Two IGBT chips share one gate lead and one sense lead, and each lead needs a small conductor on the chips' alumina plate to join it to two 0.3 mm aluminium bond wires. Measured from the middle of the plate's outer 39.5 mm edge, the gate wires land 3.9 mm in, at 9 mm either side of the centre line, with their lead soldered at -16.35 mm; the sense wires land 1.7 mm in, at +12 and -6 mm, with their lead at -13.5 mm, and every wire ends 0.6 mm nearer the edge than it lands. Both conductors share the strip between that edge and the collector conductor, which ends 5.4 mm in and stands up to 650 V away under silicone gel; they carry pulses of a few amps, the copper under the plate is 0.3 mm thick, and 400,000 are wanted a year without etching.

Gate and sense need the same thing, a landing strip that runs past both chips to a lead, so one plain rectangle of 1.4 x 37.5 mm does both jobs. It covers every wire and lead position, and one blanking tool makes all 400,000.

The width comes from the 5.4 mm strip. Two tracks of 1.4, a gap of 0.8 between them, another 0.8 to the collector conductor and 1 mm of bare ceramic at the edge fill it exactly. A wire's end then stops only 0.1 short of its track's edge, so the bonder must place it well.

Current hardly matters here: 25 mm of 1.4 x 0.3 copper is about 1 mΩ, so a few amps drop a few millivolts. The 0.3 thickness matches the copper under the plate, to limit bending as it cools.

The foil is oxygen-free copper, blanked, oxidised and bonded directly to the ceramic with its burr up, so that it lies flat.

The part in CadQuery (millimetres):

```python
"""Signal track. The origin is the middle of its underside, 3.9 mm in from the plate's outer edge for gate and 1.7 mm for sense."""

import cadquery as cq

FOIL_T = 0.3
FOIL_R = 0.4
CERAMIC_W = 39.5
BORDER = 1
SIGNAL_L = 1.4
COPPER_W = CERAMIC_W - 2 * BORDER

result = (
    cq.Workplane("XY")
    .box(SIGNAL_L, COPPER_W, FOIL_T, centered=(True, True, False))
    .edges("|Z")
    .fillet(FOIL_R)
)
```
